Please design the shelf that carries the battery and radio in the open bay of an inspection drone. Datum: bay centre, x right, y aft, z = 0 at the shelf's top.

- Posts, 9.53 mm diameter, pass through at (±62, ±100). A clamp on each sits on the shelf, with an M3 thread at (±52.5, ±100).
- Two pillars with M3 threads stand on it at (±29, −157).
- Battery: 66 × 165 × 50 mm, 1.1 kg, centred at y = 45, on two 10 × 150 mm rubber strips at x = ±24. Two 20 × 1.2 mm straps go round it and under the shelf at y = 45 and 115.
- Battery stops at y = −45 and 135, with 2.2 mm screws at x = ±10.
- Radio: 48 × 64 mm, M3 at (±18, −158 ± 26).
- Camera leads drop at (−44, −125). Their plugs are on, so they go in sideways.
- Side panels: inner faces at x = ±61, y within ±86. A converter lies 7 mm below z = 0.

Landings double the weight. Outdoors; 200 a year.

The load is small: 1.1 kg at 2 g is 22 N. I rout the shelf from 2 mm aluminium 6061-T6, break its edges, since straps and camera leads bear on them, and have it anodised for outdoors. Treated as a centre load over the 200 mm between posts, 22 N gives 1,100 N·mm. At the windows 86 mm of width is left, so the stress is about 19 MPa. Plate and screw heads together take under 4 of the 7 mm above the converter, which leaves 3 mm for sag. Phenolic laminate would be lighter and need no finish, but for it that is not enough: at 7 GPa the same centre load bends the 86 mm width by 22 × 200³ / (48 × 7,000 × 57) = 9 mm. The pack and the clamps stiffen the shelf, but I can't count on them for the rest. The aluminium, at 69 GPa, sags 0.9 mm, for about twice the weight: 178 g.

The waist is 120 mm wide and clears each side panel by 1 mm. Ears widen it to 142 mm round the posts, whose holes are 9.9 mm so that the clamps, not the shelf, locate it. Two 34 × 44 mm windows save weight between the rubber strips. Strap slots, 3.6 mm wide, lie at the battery's flanks, so the straps pull straight down. The camera leads get a 10 mm notch, open at the left edge, because their plugs would not pass a closed hole that size.

The part in CadQuery (millimetres):

```python
"""Shelf. Here z = 0 is its underside; its top, the brief's z = 0, is at z = 2."""

import math
import cadquery as cq


def corners(x, y, y0=0):
    return [(-x, y0 - y), (x, y0 - y), (x, y0 + y), (-x, y0 + y)]


SIDES = (-1, 1)
CLEAR = {2: 2.4, 2.5: 2.9, 3: 3.4, 4: 4.5}  # ISO 273 medium
PLATE_T = 2  # aluminium 6061-T6, anodised; laminate this thick would sag onto the converter
BAY_POSTS, BAY_POST_D = corners(62, 100), 9.525
SIDE_X = 62
CLAMP_FOOT_X = -9.5
STANDOFFS = [(side * 29, -157) for side in SIDES]
RADIO_Y = -158
RADIO_SCREWS = corners(18, 26, RADIO_Y)
BATTERY_Y, BATTERY_SIZE = 45, (66, 165, 50)
END_STOP, END_STOP_SCREWS = (30, 8, 5), [(side * 10, 0) for side in SIDES]
BATTERY_ROOM = 7  # between the stops, for a long or swollen pack; the straps press it on the rubber strips
END_STOP_YS = [BATTERY_Y + side * (BATTERY_SIZE[1] + END_STOP[1] + BATTERY_ROOM) / 2 for side in SIDES]
STRAP_YS, STRAP_W, STRAP_T = (45, 115), 20, 1.2
SHELF_WAY, SHELF_WAY_W = (-44, -125), 10  # an open notch for the camera leads

CLAMP_FEET = [(x + math.copysign(1, x) * CLAMP_FOOT_X, y) for x, y in BAY_POSTS]
END_STOP_PLACES = [(x, y + at) for at in END_STOP_YS for x, y in END_STOP_SCREWS]


def both_sides(half):
    """The right half of an outline, front to rear, and its mirror image."""
    return half + [(-x, *rest) for x, *rest in reversed(half)]


def outline(points):
    """A plate through corners (x, y, radius)."""
    plate = cq.Workplane("XY").polyline([(x, y) for x, y, _ in points]).close().extrude(PLATE_T)
    for radius in sorted({r for _, _, r in points}):
        places = [(x, y) for x, y, r in points if r == radius]
        plate = (
            plate.edges("|Z")
            .filter(lambda e: any(math.dist((e.Center().x, e.Center().y), p) < 0.01 for p in places))
            .fillet(radius)
        )
    return plate


x, y = BAY_POSTS[2]
waist, strap = SIDE_X - PLATE_T, BATTERY_SIZE[0] / 2 + STRAP_T / 2
plate = outline(both_sides([
    (26, -191, 3), (26, -165, 3), (52, -163, 5), (52, -y - 10, 4), (x + 9, -y - 9, 5), (x + 9, 10 - y, 3),
    (waist, 10 - y, 3), (waist, y - 10, 3), (x + 9, y - 10, 3),
    (x + 9, y + 9, 5), (44, y + 10, 6), (36, END_STOP_YS[1] + 6, 6),
]))

windows = (
    cq.Workplane("XY")
    .pushPoints([(0, at) for at in (5, sum(STRAP_YS) / 2)])
    .rect(34, 44)
    .extrude(PLATE_T)
    .edges("|Z")
    .fillet(8)
)
slots = (
    cq.Workplane("XY")
    .pushPoints([(side * strap, at) for side in SIDES for at in STRAP_YS])
    .slot2D(STRAP_W + 3.6, 3.6, 90)
    .extrude(PLATE_T)
)
notch = (
    cq.Workplane("XY")
    .center((SHELF_WAY[0] - x) / 2, SHELF_WAY[1])
    .slot2D(SHELF_WAY[0] + x + SHELF_WAY_W, SHELF_WAY_W)
    .extrude(PLATE_T)
)

result = (
    plate.cut(windows)
    .cut(slots)
    .cut(notch)
    .faces(">Z")
    .workplane(origin=(0, 0, PLATE_T))
    .pushPoints(BAY_POSTS)
    .hole(BAY_POST_D + 0.4)
    .pushPoints(CLAMP_FEET + STANDOFFS + RADIO_SCREWS)
    .hole(CLEAR[3])
    .pushPoints(END_STOP_PLACES)
    .hole(CLEAR[2])
)
```
